Design the hollow spindle of a small rotary axis. Depths run from the body's rear face toward the chuck; minus is behind it.

- Bearings: angular contact, bore 25, at 8 to 20 and 60.5 to 72.5, back to back. Two M25 × 1.5 nuts, 7 thick each, preload them from behind.
- Belt pulley: bore 23, from −16 to −6, with two M5 set screws 90° apart at −12.4.
- Brake pads: bored for 24.8, at 22 to 38; a spring parts them when the brake lever is unscrewed.
- Cover: 22 opening with an O-ring 21.5 × 1.5 at −19; outer face at −22.
- Front cap: 31.5 opening, ending at 82.
- Chuck: 80 across, seat at 99, recess 56 × 3, three M6 threads on a 67 circle, screwed from behind.

A 10 mm bar must pass through. The chuck's seat may run out by 0.01. Loads are 12.15 N m and 300 N down at depth 139. The spindle must come out without a press.

Runout decides how this is made. Spindle and chuck flange are one piece of C45, turned from bar; then bearing seats, brake journal, the 56 × 2.5 spigot and the chuck's seat at 99 are ground in one holding, on 60° centres in both ends of the bore. A sharp corner between spigot and seat gives the wheel's edge no room, and the radius left there can hold the chuck off its seat. So before grinding, a groove 1 wide is turned into the corner at 45°, 0.5 deep into seat and spigot alike; a groove in the seat alone leaves the spigot's root unground. It takes 0.7 of each face, and with the 0.5 chamfer at the nose, 2.5 − 0.7 − 0.5 = 1.3 of the spigot is left to centre the chuck.

Everything behind the collar is 25 or less, so the spindle slides in from the front, once the brake lever is unscrewed and the pads have parted to let the thread and the rear seat through. The seats are 24.997, ground to the measured bearings: a hand push fits them, and the nuts hold the inner rings. Between them the journal is 24.8.

The 12 bore passes the bar. The weakest section under the cutting load is the 24.4 undercut at the collar: 300 × 68.5 / 1343 = 15 MPa.

The flange is 9 thick, with 6 deep counterbores for the M6 heads. Two flats, 10.8 from the axis, take the pulley's set screws, so the torque does not rest on friction alone. The collar, 31 across, runs 0.25 inside the cap, and the 21.5 tail ends at −20, inside the cover.

The part in CadQuery (millimetres):

```python
"""Spindle."""

import math
import cadquery as cq

LEAD_IN = 0.5
WELL_DEPTH = 8
WHEEL_L = 23
WHEEL_GAP = 1
WHEEL_Y = WELL_DEPTH - WHEEL_GAP - WHEEL_L
SET_SCREW_ANGLES, SET_SCREW_Z = (0, 90), 3.6  # the pulley's set screws go in with thread locker
BEARING_BORE = 25
BEARING_T = 12
REAR_BEARING_Y = WELL_DEPTH + BEARING_T
FRONT_BEARING_Y = 60.5
KM_T = 7
SPINDLE_END_Y = -20
TAIL_D, TAIL_EDGE = 21.5, 0.3  # it turns clear of the cover, inside its opening, so that the bore drains to the outside
DISH_D, DISH_DEPTH = 19.5, 0.8
SPINDLE_BORE = 12
CENTRE_MOUTH_D = 12.8  # 60 degree centres in both ends of the bore, for grinding
WHEEL_SEAT_D, WHEEL_BORE = 22.99, 23
FLAT_AT, FLAT_W = 10.8, 5.4
THREAD_Y = WELL_DEPTH - 2 * KM_T
RELIEF_D, RELIEF_Y, REAR_SEAT_Y = 22.6, WELL_DEPTH - 1.5, WELL_DEPTH + 1.5
JOURNAL_D, JOURNAL_Y = 24.8, (REAR_BEARING_Y + 1, 59)  # the brake grips here
BEARING_SEAT_D = BEARING_BORE - 0.003  # ground to the measured bores: the spindle is pushed into both bearings by hand, and the nuts' preload holds the inner rings
UNDERCUT_D, UNDERCUT_W = 24.4, 2
COLLAR_D, COLLAR_Y = 31, FRONT_BEARING_Y + BEARING_T
HUB_D, HUB_Y = 50, 82.5
FLANGE_Y, FLANGE_T, FLANGE_CHAMFER = 90, 9, 0.8
SPIGOT_D, SPIGOT_L, CHUCK_CIRCLE = 56, 2.5, 67
CORNER_W, CORNER_DEPTH = 0.7, 0.5  # groove at 45 degrees between spigot and seat, for the grinding wheel's edge: its width on each face, its depth into each
CHUCK_SCREW_ANGLES = (75, 195, 315)
CHUCK_SCREW_HOLE, CHUCK_CBORE_D, CHUCK_CBORE_DEPTH = 6.4, 10.4, 6
CHUCK_Y = FLANGE_Y + FLANGE_T
CHUCK_D = 80


def polar(r, angle):
    return r * math.cos(math.radians(angle)), r * math.sin(math.radians(angle))


def half_section(*points):
    """The section of a turned piece, from (diameter, z) points."""
    return cq.Workplane("XZ").polyline([(d / 2, z) for d, z in points]).close()


def spindle_profile():
    """Outside of the spindle as (diameter, z), from its rear end; z = 0 lies in the body's rear face."""
    c, nose = LEAD_IN, CHUCK_Y + SPIGOT_L
    return [(TAIL_D - 2 * TAIL_EDGE, SPINDLE_END_Y), (TAIL_D, SPINDLE_END_Y + TAIL_EDGE),
            (TAIL_D, WHEEL_Y), (WHEEL_SEAT_D, WHEEL_Y + (WHEEL_SEAT_D - TAIL_D) / 2), (WHEEL_SEAT_D, THREAD_Y), (BEARING_BORE, THREAD_Y + 1), (BEARING_BORE, RELIEF_Y),
            (RELIEF_D, RELIEF_Y), (RELIEF_D, REAR_SEAT_Y), (BEARING_BORE - 2 * c, REAR_SEAT_Y), (BEARING_SEAT_D, REAR_SEAT_Y + c), (BEARING_SEAT_D, JOURNAL_Y[0] - 1), (JOURNAL_D, JOURNAL_Y[0]),
            (JOURNAL_D, JOURNAL_Y[1]), (BEARING_SEAT_D, JOURNAL_Y[1] + 1), (BEARING_SEAT_D, COLLAR_Y - UNDERCUT_W), (UNDERCUT_D, COLLAR_Y - UNDERCUT_W), (UNDERCUT_D, COLLAR_Y),
            (COLLAR_D - 2 * c, COLLAR_Y), (COLLAR_D, COLLAR_Y + c), (COLLAR_D, HUB_Y), (HUB_D - 2 * c, HUB_Y), (HUB_D, HUB_Y + c), (HUB_D, FLANGE_Y),
            (CHUCK_D - 2 * FLANGE_CHAMFER, FLANGE_Y), (CHUCK_D, FLANGE_Y + FLANGE_CHAMFER), (CHUCK_D, CHUCK_Y - 0.3), (CHUCK_D - 0.6, CHUCK_Y),
            (SPIGOT_D + 2 * CORNER_W, CHUCK_Y), (SPIGOT_D + 2 * (CORNER_W - CORNER_DEPTH), CHUCK_Y - CORNER_DEPTH), (SPIGOT_D - 2 * CORNER_DEPTH, CHUCK_Y + CORNER_W - CORNER_DEPTH),
            (SPIGOT_D, CHUCK_Y + CORNER_W), (SPIGOT_D, nose - c), (SPIGOT_D - 2 * c, nose)]


nose, dish, cone = CHUCK_Y + SPIGOT_L, SPINDLE_END_Y + DISH_DEPTH, (CENTRE_MOUTH_D - SPINDLE_BORE) / 2 / math.tan(math.radians(30))
spindle = half_section(
    (SPINDLE_BORE, dish + cone), (CENTRE_MOUTH_D, dish), (DISH_D, SPINDLE_END_Y),
    *spindle_profile(),
    (CENTRE_MOUTH_D, nose), (SPINDLE_BORE, nose - cone),
).revolve(360, (0, 0, 0), (0, 1, 0))

chuck_screws = cq.Workplane("XY", origin=(0, 0, FLANGE_Y)).pushPoints([polar(CHUCK_CIRCLE / 2, a) for a in CHUCK_SCREW_ANGLES])
spindle = (
    spindle
    .cut(chuck_screws.circle(CHUCK_SCREW_HOLE / 2).extrude(FLANGE_T))
    .cut(chuck_screws.circle(CHUCK_CBORE_D / 2).extrude(CHUCK_CBORE_DEPTH))
)

for angle in SET_SCREW_ANGLES:  # flats for the pulley's set screws
    flat = (
        cq.Workplane("XY")
        .box(2, WHEEL_BORE, FLAT_W, centered=(False, True, True))
        .translate((FLAT_AT, 0, WHEEL_Y + SET_SCREW_Z))
        .rotate((0, 0, 0), (0, 0, 1), -angle)
    )
    spindle = spindle.cut(flat)

result = spindle
```
